Gait labs stick motion markers to the skin, so tight knit trousers have round openings of 18 mm on the shins. This part frames one opening, so that the stretching knit neither frays nor pulls out of round, and makes the place easy to find. The marker's base is 16 mm across and must pass through freely. The leg's radius at these openings runs from about 36 to 56 mm. The frame is sewn to the outside of the knit, close to straps and seams, and is bent and sweated on at every step. One in six also laps about 10 mm over the edge of a sewn-on strap, 1 mm thick. Thirty are needed a year.

A frame that stretched with the knit would do nothing, so this is a ring of white cloth, 0.5 mm thick. Its hole is 18 mm, the same as the opening, which leaves 1 mm all round a 16 mm base. The outside is 45 mm, so there are 13.5 mm of cloth on each side of the hole for stitching.

Thin cloth bends round a shin without a pucker, as the curve there runs nearly one way only. So I cut it round in the flat and sew it on as it is, with no pressing; the program draws all six on one radius of 52 mm, and on the leg each bends to its own. The strap's edge runs nearly along the leg, so the ring that laps it bends over that step the same way, and is sewn through the strap there. A raw edge of cloth would fray as the knit does, so the cloth is woven polyester, cut hot to seal both edges, and a zigzag stitch close round the hole holds the knit's edge. White shows up against dark knit. The outline has no corner that could lift.

CAD program (CadQuery, mm):

```python
"""Shin marker ring."""

import math
import cadquery as cq

LEFT, RIGHT = 1, -1  # the wearer faces -y
LEG_LEAN, HEEL_Y = 6, 104
LEG_ROWS = [(110, 108, 186, -45, 43, 0, 2.1), (175, 105, 188, -42, 51, 0, 2.1), (240, 97, 192, -42, 60, 0, 2.1),
            (310, 79, 195, -46, 69, 0, 2.1), (375, 73, 196, -49, 75, 0, 2.1), (430, 69, 192, -52, 73, 0, 2.1),
            (480, 62, 183, -59, 68, 0, 2.1), (530, 53, 178, -71, 68, 0, 2.1), (580, 43, 177, -81, 73, 0, 2.1),
            (630, 30, 178, -89, 79, 0, 2.1), (680, 6, 180, -97, 83, 0, 2.1), (750, -38, 185, -108, 88, 0, 2.2),
            (815, -84, 185, -116, 101, 0, 2.2), (870, -126, 178, -118, 109, 0, 2.3), (930, -158, 164, -113, 104, 0, 2.3)]
MARKER_HOLE, MARKER_T = 18, 0.5
RINGS = {"thigh": (45, MARKER_HOLE, 78), "shin": (45, MARKER_HOLE, 52), "small": (22, 12, 58)}  # outside, hole, radius of the curve on which it is drawn
MARKERS = {(RIGHT, "thigh"): [(635, 33), (528, 62), (698, -133), (636, -135)], (RIGHT, "shin"): [(173, 51), (163, -158)],
           (LEFT, "thigh"): [(607, -38), (540, -45), (555, 18), (603, 61), (524, 64)], (LEFT, "shin"): [(285, -30), (215, -38), (334, 64), (252, 64)]}
THIN = 1
sind = lambda a: math.sin(math.radians(a))
cosd = lambda a: math.cos(math.radians(a))
Z = cq.Vector(0, 0, 1)
LEG = cq.Location(cq.Vector(0, HEEL_Y, 0), cq.Vector(1, 0, 0), LEG_LEAN)


def sided(rows, side):
    return rows if side == LEFT else [(r[0], -r[2], -r[1], *r[3:]) for r in rows]


def row_at(rows, s):
    """The row at station s, on a curve that passes through the rows and never overshoots them."""
    k = min(max(sum(r[0] <= s for r in rows) - 1, 0), len(rows) - 2)
    rate = lambda i: [(q - p) / (rows[i + 1][0] - rows[i][0]) for p, q in zip(rows[i], rows[i + 1])]
    slope = lambda i: [2 * p * q / (p + q) if p * q > 0 else 0 for p, q in zip(rate(max(i - 1, 0)), rate(min(i, len(rows) - 2)))]
    h = rows[k + 1][0] - rows[k][0]
    t = (s - rows[k][0]) / h
    return [(1 + 2 * t) * (1 - t) ** 2 * a + t * (1 - t) ** 2 * h * p + t * t * (3 - 2 * t) * b + t * t * (t - 1) * h * q
            for a, b, p, q in zip(rows[k], rows[k + 1], slope(k), slope(k + 1))]


def skin(rows, s, angle, lift=0.0):
    """The point at station s, so many degrees round from the front (90: toward +x), lifted off the form."""
    _, x0, x1, y0, y1, mid, n = row_at(rows, s)
    u, v = sind(angle), -cosd(angle)
    r = (abs(u) ** n + abs(v) ** n) ** (-1 / n)
    point = cq.Vector((x0 + x1) / 2 + (x1 - x0) / 2 * r * u, mid + r * v * (y1 - mid if v > 0 else mid - y0), s)
    return point + facing(rows, s, angle) * lift if lift else point


def facing(rows, s, angle):
    """The outward normal of the form."""
    return (skin(rows, s, angle + 0.5) - skin(rows, s, angle - 0.5)).cross(skin(rows, s + 1, angle) - skin(rows, s - 1, angle)).normalized()


def seat_on(rows, s, angle, heading, lift=0.0):
    """A plane that touches the form; its x points so many degrees up from the way round."""
    up = facing(rows, s, angle)
    level = Z.cross(up).normalized()
    return cq.Plane(origin=skin(rows, s, angle, lift), xDir=level * cosd(heading) + up.cross(level) * sind(heading), normal=up)


def make_marker_ring(zone):
    outside, hole, radius = RINGS[zone]
    outline = (
        cq.Workplane("XY")  # round when it lies flat
        .spline([(radius * math.sin(outside / 2 * cosd(a) / radius), outside / 2 * sind(a)) for a in range(0, 360, 15)],
                periodic=True, makeWire=True)
        .moveTo(0, 0)
        .circle(hole / 2)
        .extrude(radius / 2, both=True)
    )
    return (
        cq.Workplane("XZ")
        .center(0, -radius)
        .circle(radius + MARKER_T)
        .circle(radius)
        .extrude(outside, both=True)
        .intersect(outline)
    )


def marker_places(side, zone):
    over = lambda s, a: THIN + 0.1 if (side, zone) == (RIGHT, "shin") and cosd(a) < 0 else 0.1
    return [LEG * cq.Location(seat_on(sided(LEG_ROWS, side), s, a, 0, over(s, a))) for s, a in MARKERS[side, zone]]


result = cq.Workplane(obj=make_marker_ring("shin").val().moved(marker_places(RIGHT, "shin")[0]))
```
